An aileron on a small uncrewed aircraft turns ±20° on one long pin, and we need that pin. There are two ailerons per aircraft, so 40 a year.

Datum: the mouth of the pin's bore, at the inboard end of the nylon wing panel. The bore is 3.3 mm wide and ends blind at 660 mm. After the pin is in, a screw shuts the mouth; its tip reaches 14.3 mm deep. Bronze bushes with a 3.03 mm bore sit about 75 mm from the mouth, where the panel meets the aileron. The aileron's outer end is at 644 mm, and the pin must reach past it.

The panel shrinks about 0.11 mm per metre and kelvin, and may cool from 20 °C to -20 °C on a winter night. The pin must not jam or push the screw out. At servo stall the linkage pulls 95 N beside the bushes. Rain gets in, and nobody will oil it.

Ground 304 stainless rod of 3 mm runs in the bronze bushes as bought, and doesn't rust in a wet bore. Sawing to length and deburring both ends is the only work; a burr would jam in the bushes or score them, as they leave only 0.03 mm.

The length follows from the cold. Between the screw's tip and the bore's end there are 646 mm. The nylon shrinks about 0.06 mm per kelvin more than the steel over that length, or 2.4 mm for 40 K. The rod is 642 mm long and so has about 3.9 mm of end play at 20 °C. It still reaches past the aileron's outer end by at least 11 mm, wherever it lies in that play.

Strength isn't critical: 95 N over the rod's 7.1 mm² is 13 MPa in shear, and the two bushes stand almost face to face, so the rod hardly bends there.

The part in CadQuery (millimetres):

```python
"""Aileron hinge rod. z = 0 is its end deep in the bore, not the bore's mouth; z points to the mouth."""

import math
import cadquery as cq


class Panel:
    """A straight-tapered flying surface with a four-digit NACA section."""

    def __init__(self, root, tip, camber, incidence):
        self.root = root  # y, leading edge x and z, chord
        self.tip = tip
        self.camber = camber
        self.incidence = incidence  # at root and tip


class Surface:
    """A hinged control surface, in its panel's coordinates."""

    def __init__(self, panel, span, hinge, pin):
        self.panel = panel
        self.span = span
        self.hinge = hinge  # share of the chord
        self.pin = pin  # y of the hinge bore's open end, and of a point 3.5 short of its blind end


CENTRE_WING = Panel((0, -8, 442, 515), (965, -316, 419, 308), 0.02, (3, 1.5))
OUTER_WING = Panel(CENTRE_WING.tip, (1750, -598, 401, 105), 0.02, (CENTRE_WING.incidence[1], -3.5))
BREAK_Y = CENTRE_WING.tip[0]
AILERON = Surface(OUTER_WING, (1040, 1600), 0.72, (BREAK_Y, 1612))
HINGE_D = 3
KEEPER, KEEPER_SUNK = (4.2, 9.5), 4.8  # the screw that shuts each hinge bore


def station(panel, y):
    t = (y - panel.root[0]) / (panel.tip[0] - panel.root[0])
    return [a + (b - a) * t for a, b in zip(panel.root[1:], panel.tip[1:])]


def foil_point(panel, y, f):
    """At the share f of the chord: the camber line."""
    x, z, chord = station(panel, y)
    root, tip = (end[3] * math.tan(math.radians(angle)) for end, angle in zip((panel.root, panel.tip), panel.incidence))
    rise = 4 * chord * panel.camber * f * (1 - f) - f * (root + (tip - root) * (y - panel.root[0]) / (panel.tip[0] - panel.root[0]))
    return cq.Vector(x - f * chord, y, z + rise)


def hinge_point(surface, y):
    return foil_point(surface.panel, y, surface.hinge)


def hinge_way(surface):
    return (hinge_point(surface, surface.span[1]) - hinge_point(surface, surface.span[0])).normalized()


def keeper_place(surface):
    """Its z points out of the hinge bore's open end."""
    way = hinge_way(surface) * math.copysign(1, surface.pin[0] - surface.pin[1])
    return cq.Plane(hinge_point(surface, surface.pin[0]) - way * KEEPER_SUNK, normal=way)


def hinge_length(surface):
    return round((hinge_point(surface, surface.pin[1]) - keeper_place(surface).origin).Length - KEEPER[1] - 0.5)


surface = AILERON

pin = cq.Workplane("XY").circle(HINGE_D / 2).extrude(hinge_length(surface))

result = pin
```
